One plate is to do two jobs in a mower's electrical box: hold two batteries down and carry the switchgear above them. It must lift out in one piece when the batteries are changed.

Sizes are from the midpoint between its two M6 bolts, which are 444 mm apart; x is rearward.
- Batteries: 10.2 kg each, 130 × 195 mm, centred at x = 3, 98 mm either side. Foam pads lie between them and the plate.
- Covered terminals start at x = 44. The front wall is at x = -63.
- Five units, each on two M4 screws 66 mm apart in x, centred at x = -12 and y = -166, -108, -62, 30 and 182.
- A circuit board on M3 posts, 60 × 90 mm apart, centred at x = -9, y = 100.
- Jolts of three times gravity. No nuts can be reached from below.

300 a year.

The batteries lie right under the plate, so every screw has to hold in the plate itself. That sets the thickness: 5 mm of S235 gives an M4 thread seven turns. Ten M4 and four M3 holes are tapped straight into it.

The plate is 94 mm wide, from x = -58 to 36. It keeps 5 mm from the front wall and 8 mm from the covered terminals. At 462 mm long it reaches 9 mm past each bolt.

In a jolt of three times gravity each battery pushes up with 300 N, 124 mm from its bolt. That is 37 N m. Where two M4 holes lie side by side, 86 mm of width is left, and the stress is 37,000 / 358 = 104 MPa.

It is flat, laser cut, then drilled and tapped, and zinc plated. Folded edges would stiffen it, but they would get in the way of the units' wiring. The corners are rounded by 6 mm so that they don't catch leads as it is lifted out.

The part in CadQuery (millimetres):

```python
"""Battery tray. Holds the batteries down and carries the switchgear. The midpoint between its bolts is at x = 404, y = 0 here; z = 0 is its underside"""

import cadquery as cq

SIDES = (-1, 1)  # left, right
CLEAR = {3: 3.4, 4: 4.5, 5: 5.5, 6: 6.6, 8: 9, 10: 10.5, 12: 12.5}  # clearance holes
TRAY_X = (346, 440)
TRAY_Y = 231
TRAY_BOLT_Y = 222
TRAY_BOLT_X = 404
BOARD_AT = (395, 100)
BOARD_HOLES = (60, 90)
CONTACTOR_AT, RELAYS_AT, RECEIVER_AT = (392, -62), (392, -166), (392, 182)
FUSES_AT = ((392, -108), (392, 30))  # main and engine
UNIT_HOLES = 66  # fixing centres of the units on the tray
BRIDGE_T = 5


def holes(d, points):
    """Holes along z."""
    return cq.Workplane("XY").pushPoints(points).circle(d / 2).extrude(BRIDGE_T)


UNITS_AT = (CONTACTOR_AT, *FUSES_AT, RELAYS_AT, RECEIVER_AT)
UNIT_SCREWS = [(x + k * UNIT_HOLES / 2, y) for x, y in UNITS_AT for k in SIDES]
BOARD_SCREWS = [(a * BOARD_HOLES[0] / 2, b * BOARD_HOLES[1] / 2) for a in SIDES for b in SIDES]

result = (
    cq.Workplane("XY", origin=(sum(TRAY_X) / 2, 0, 0))
    .rect(TRAY_X[1] - TRAY_X[0], 2 * TRAY_Y)
    .extrude(BRIDGE_T)
    .edges("|Z")
    .fillet(6)
    .cut(holes(CLEAR[6], [(TRAY_BOLT_X, s * TRAY_BOLT_Y) for s in SIDES]))
    .cut(holes(4, UNIT_SCREWS))  # M4
    .cut(holes(3, [(BOARD_AT[0] + x, BOARD_AT[1] + y) for x, y in BOARD_SCREWS]))  # M3
)
```
